A planter's furrow plough is raised and lowered by an actuator and guided by a post. We need the piece that joins these three. Origin: the post's axis at the plough's top edge; y points forward.

- Below: the plough, a V of 3 mm wear plate, open at the top. Its nose is rounded about the origin with an outside radius of 13 mm. The plough bar, a 20 mm round steel bar on the post's axis, fills the nose up to the top edge. Its flanks widen backward to 80 mm outside at y = −81, then run straight back as two cheeks.
- Above: the post, 30 mm square steel tube, at the origin.
- Also above: two steel lugs for the actuator's pin, which is at y = 65. They stand 30 mm wide overall and reach from y = 53 to 110.

With the plough raised, a scraper round the post hangs 12 mm above the plough's edge. The actuator pushes or pulls up to 1,000 N. Soil must not pack into the V from above. All joints are welded. Ten a year.

One flat plate can lid the V and carry both post and lugs, so I lay it on the plough's top edge. It tapers from 86 mm at the back, 3 mm past the cheeks for a fillet weld, to 36 mm at the front, 3 mm past the lugs. At the back it runs 20 mm on over the cheeks, which ties them where they leave the V.

The actuator settles the thickness. Between post and lugs the plate works alone: 1,000 N, 50 mm ahead of the post's face, is 50 N m on a width of about 40 mm. At 4.76 mm thick that gives some 326 MPa, beyond mild steel. At 6.35 mm it is 183 MPa, under the 235 of S235, and there is still over 5 mm to the scraper.

The outline is laser cut with 3 mm corner radii. There are no holes, so soil can't drop into the V through it. S235 welds readily to the tube, the lugs and the preheated wear plate.

The model, in CadQuery:

```python
"""Plough beam. From the plough bar's axis. It closes the plough's nose, and carries the guide post and the actuator's lugs."""

import math

import cadquery as cq

TUBE = 20
BLADE = 3.04
THICK = 6.35
BOSS = 32
STEER_Y = 842
PLOUGH_W = 74
PLOUGH_ANGLE = 18
PLOUGH_BAR = 20
POST = 30
POST_SLEEVE = 40
PLOUGH_Y = STEER_Y + BOSS / 2 + TUBE + POST_SLEEVE / 2
LIFT_REACH = 45
LIFT_Y = PLOUGH_Y + POST_SLEEVE / 2 + LIFT_REACH


def polar(radius, angle):
    return cq.Vector(radius * math.cos(math.radians(angle)), radius * math.sin(math.radians(angle)), 0)


FLANK = polar(1, PLOUGH_ANGLE - 90)  # from the plough's point back along its right flank
PLOUGH_POINT = cq.Vector(0, (PLOUGH_BAR + BLADE) / 2 / FLANK.x, 0)  # from the bar to where the flanks' middles meet
PLOUGH_SHOULDER = PLOUGH_POINT + FLANK * ((PLOUGH_W + BLADE) / 2 / FLANK.x)

nose, half = LIFT_Y + LIFT_REACH - PLOUGH_Y, PLOUGH_W / 2 + BLADE + 3
right = [(half, PLOUGH_SHOULDER.y - 20), (half, PLOUGH_SHOULDER.y), (POST / 2 + 6, -POST / 2), (POST / 2 + 3, nose)]
beam = (
    cq.Workplane("XY")
    .polyline(right + [(-x, y) for x, y in right[::-1]])
    .close()
    .extrude(THICK)
    .edges("|Z")
    .fillet(3)
)

result = beam
```
